Between the two cheeks of a robot's shoulder fork, a flat deck has an opening for assembly. This part closes it against coolant mist and dust. Datum: the upright axis, x forward.

- Opening: 104 mm square, corners of 30 mm radius, centred.
- Flat deck: x from -92 to 56 mm, between cheeks at y = ±62 mm.
- Tapped M4 holes in the deck at (46, ±51) and (-78, ±28).
- The link arm's round foot swings past 19.5 mm above the deck. At the ends of its range the arm comes lower: to 3 mm above the deck's front edge, and to 10 mm above its rear edge.
- Two rubber end-stop pads, 76 × 20 × 12 mm, are glued on top, centred at (-48, ±48). The link arm leans on their rear ends first, with up to 2.2 kN each.
- It comes off for service.
- 60 needed a year.

A flat cover with four holes is a job for laser-cut sheet. I take 5052 aluminium, 1.52 mm thick, which does not rust in coolant mist and lies flat in a bed of sealant.

The lid is 140 × 118 mm. Its sides stay 3 mm clear of the cheeks. In front it ends at x = 54, just short of the deck's edge, and laps the opening by only 2 mm, so the sealant matters most there. With the link arm fully forward, it is just under 4 mm above the deck here, 2 mm behind the deck's edge. Less the sheet's 1.52 mm, only 2.4 mm of air is left above the lid's front edge, so the sheet must stay thin. At the back it runs on to x = -86, far beyond the opening, because the pads need it.

The thin sheet could not carry the link arm over a hole. The pads' rear ends, which are hit first, have solid deck beneath them. Toward the front, a little over a quarter of each pad overhangs the opening.

The four 4.5 mm holes follow the deck's threads. The rear two lie between the pads, where a key reaches them.

CAD program (CadQuery, mm):

```python
"""Deck lid. Bedded in flange sealant"""

import math
import cadquery as cq

THIN_T = 1.52
LID_OUTLINE = ((46, -51, 8), (46, 51, 8), (-78, 51, 8), (-78, -51, 8))
PAD_W = 20
PAD_Y = 48
CLEARANCE = {2.5: 2.9, 3: 3.4, 4: 4.5, 5: 5.5, 6: 6.6, 8: 9, 10: 11, 12: 13.5, 16: 17.5}

LID_TAPS = [(u, v if u > 0 else math.copysign(PAD_Y - PAD_W, v)) for u, v, _ in LID_OUTLINE]

lid = (
    cq.Workplane("XY")
    .polyline([(u, v) for u, v, _ in LID_OUTLINE])
    .close()
    .offset2D(LID_OUTLINE[0][2], "arc")
    .extrude(THIN_T)
    .faces(">Z")
    .workplane(origin=(0, 0, THIN_T))
    .pushPoints(LID_TAPS)
    .hole(CLEARANCE[4])
)

result = lid
```
